The connector box behind a desktop robot's base is open at the back, and this part closes it while letting out up to 15 W of heat from a small computer standing just inside. Measure from the board under the base and from the box's centre line. The housing's edge is 100 mm wide at the foot, narrows by 1° a side, is 83 mm high, and leans forward by 0.6°. The computer's circuit board stands upright, its back 3.6 mm inside that edge at the foot. Two M2.5 threaded spacers behind the circuit board can take screws through it: seen from behind, one 38 mm to the left at a height of 26.5, one 20 mm to the right at 75.5. The base is bolted down through its own plate, so this part must not press on the board. That plate is 8 mm thick and 94.2 mm wide, and reaches 2.5 mm back past the housing's edge. Indoor use; 1,200 a year.

The hatch needs no fixings in the housing, because the two spacers already stand where screws can reach them. I make it a shallow tray with 2.5 mm walls, moulded in PC-ABS and drawn straight backwards. Two 9 mm bosses reach in to the circuit board, so the same screws clamp board and hatch. Their heads sit in 6.2 mm recesses on a 3 mm floor.

The rim stops 0.4 mm short of the housing, so the bosses alone set its depth. The foot ends 0.7 mm above the board and carries none of the bolts' force.

For the heat a 40 x 40 x 20 mm fan with a finger guard draws the warm air out through a 37 mm hole, and cool air comes in below through a row of 13 slots, from 10 to 20 mm. Together the slots open about 310 mm². Each slot is 2.5 mm wide, and core and cavity meet in it and in the fan's holes, so the vents need no slides.

Slots alone wouldn't let out 15 W. With a second row from 56 to 69 mm in the fan's place, the air inside 20 K warmer than the room and 47.5 mm between the rows, the draught is about 0.04 l/s and carries 0.9 W; some 0.05 m² of housing wall sheds about 4 W more. The fan must move 0.7 l/s against 15 Pa, which carries 17 W at the same rise. With the walls that makes 21 W, so some air may slip past the rib or in at the seam. The rib lies below the fan and reaches to within 2 mm of the circuit board, so that air from the slots passes the computer's parts first.

The fan sits on the hatch's outside, as only 6 mm lies between the hatch's back wall and the circuit board, and it stays nearly 6 mm to the side of both screw recesses. Four M3 x 30 screws hold it. They go in from inside before the hatch is fitted, so only their heads face the circuit board, and take locknuts on the guard. The fan's two wires go in through a slot before their plug is put on. I ask the power board's designer for a 5 V socket for them, good for 0.2 A.

The part in CadQuery (millimetres):

```python
"""Base hatch. Z runs up from the board under the base, Y to the left from the box's centre line, seen from behind,
and X forward from the drum's axis; the housing's edge lies at x = -89.6 at the foot."""

import math
import cadquery as cq

CLEAR = {2: 2.4, 2.5: 2.9, 3: 3.4, 4: 4.5, 5: 5.5, 6: 6.6}
WALL, DRAFT, END_DRAFT = 2.5, 1, 0.6
WELL_D = 6.2
WELL_BOSS_D = 9.4
WELL_FLOOR = 3
BALL_R = 37.5
BOX_L, BOX_W, BOX_H, BOX_CORNER, BOX_EDGE = 95, 100, 83, 6, 4
HATCH_X = -90
RIM_LIFT = 0.7  # the rims of housing and hatch stay clear of the board, so that the bolts clamp the base plate alone
VENT_W, VENT_PITCH, VENT_COUNT, VENT_ROW = 2.5, 6, 13, (10, 20)
FAN_AT, FAN_HOLE, FAN_PITCH = (9, 51), 37, 32  # the 40 x 40 fan on the outside: its middle, its hole and the pitch of its screws
FAN_RIB, FAN_RIB_Z, FAN_RIB_GAP = (86, 1.5), 30.5, 2  # below the fan: length and thickness, height, and gap to the circuit board
RACK_X = -40
RACK_T = 1.9
POWER_BOARD, POWER_Z = (90, 67, 1.6), 45.5
POWER_LIFT, COMPUTER_LIFT = 6, 35
COMPUTER, COMPUTER_AT = (85, 56, 1.5), (1, 5.5)  # single-board computer, on the power board's axes
STACK_HOLES = [(COMPUTER_AT[0] - COMPUTER[0] / 2 + 3.5 + x, COMPUTER_AT[1] + y) for x in (0, 58) for y in (-24.5, 24.5)]  # 58 x 49


def slope(degrees):
    return math.tan(math.radians(degrees))


def turned(seat, *outline):
    """A solid turned about the axis through a seat, from (radius, depth) corners; depth runs toward the back."""
    return (
        cq.Workplane("XY", origin=seat)
        .polyline([(-depth, r) for r, depth in outline])
        .close()
        .revolve(360, (0, 0), (1, 0))
    )


def post(seat, d, length, grow=0.5):
    """A moulded post, d across at its seat, that grows toward the back by its draft."""
    return turned(seat, (0, 0), (d / 2, 0), (d / 2 + length * slope(grow), length), (0, length))


def screw_well(seat):
    """The recess of a screw whose boss ends at the seat, open to the outside of a cover."""
    return turned(
        seat,
        (0, -1),
        (CLEAR[3] / 2, -1),
        (CLEAR[3] / 2, WELL_FLOOR),
        (WELL_D / 2, WELL_FLOOR),
        (WELL_D / 2 + 2 * BALL_R * slope(0.6), 2 * BALL_R),
        (0, 2 * BALL_R),
    )


def base_body(inset):
    """The connector box behind the drum."""
    outline = (
        cq.Sketch()
        .rect(BOX_L - 2 * inset, BOX_W - 2 * inset)
        .vertices()
        .fillet(BOX_CORNER - inset)
    )
    return (
        cq.Workplane("XY", origin=(-BOX_L / 2, 0, 0))
        .placeSketch(outline)
        .extrude(BOX_H - inset, taper=DRAFT)
        .faces(">Z")
        .edges()
        .fillet(BOX_EDGE - inset)
    )


COMPUTER_BACK_X = RACK_X - RACK_T - POWER_LIFT - POWER_BOARD[2] - COMPUTER_LIFT - COMPUTER[2]
COMPUTER_BACK = [(COMPUTER_BACK_X, -x, POWER_Z + y) for x, y in STACK_HOLES]
HATCH_SEATS = COMPUTER_BACK[::3]

# Where the hatch meets the housing, it leans forward by the housing's draft.
hatch_space = (
    cq.Workplane("XZ")
    .polyline([
        (-2 * BOX_L, RIM_LIFT),
        (HATCH_X + RIM_LIFT * slope(END_DRAFT), RIM_LIFT),
        (HATCH_X + 2 * BOX_H * slope(END_DRAFT), 2 * BOX_H),
        (-2 * BOX_L, 2 * BOX_H),
    ])
    .close()
    .extrude(BOX_W, both=True)
)
hatch = base_body(0).cut(base_body(WALL)).intersect(hatch_space)

long, thick = FAN_RIB  # it sends the air from the slots round the front of the circuit board
rib_tip = COMPUTER_BACK_X - FAN_RIB_GAP
more = 2 * 4 * WALL * slope(DRAFT)
bosses = (
    cq.Workplane("YZ", origin=(rib_tip - 4 * WALL, 0, FAN_RIB_Z))
    .rect(long + more, thick + more)
    .workplane(offset=4 * WALL)
    .rect(long, thick)
    .loft(ruled=True)
)
for seat in HATCH_SEATS:
    bosses = bosses.union(post(seat, WELL_BOSS_D - 0.4, 4 * WALL, DRAFT))
hatch = hatch.union(bosses.intersect(base_body(WALL / 2)))

for seat in HATCH_SEATS:
    hatch = hatch.cut(screw_well(seat))

low, high = VENT_ROW
vents = (
    cq.Workplane("YZ", origin=(HATCH_X, 0, 0))
    .center(0, (low + high) / 2)
    .rarray(VENT_PITCH, VENT_PITCH, VENT_COUNT, 1)
    .slot2D(high - low, VENT_W, 90)
    .extrude(-3 * WALL)
)
fan_holes = (
    cq.Workplane("YZ", origin=(HATCH_X, 0, 0))
    .center(*FAN_AT)
    .circle(FAN_HOLE / 2)
    .rarray(FAN_PITCH, FAN_PITCH, 2, 2)
    .circle(CLEAR[3] / 2)
    .extrude(-3 * WALL)
)

result = hatch.cut(vents).cut(fan_holes)
```
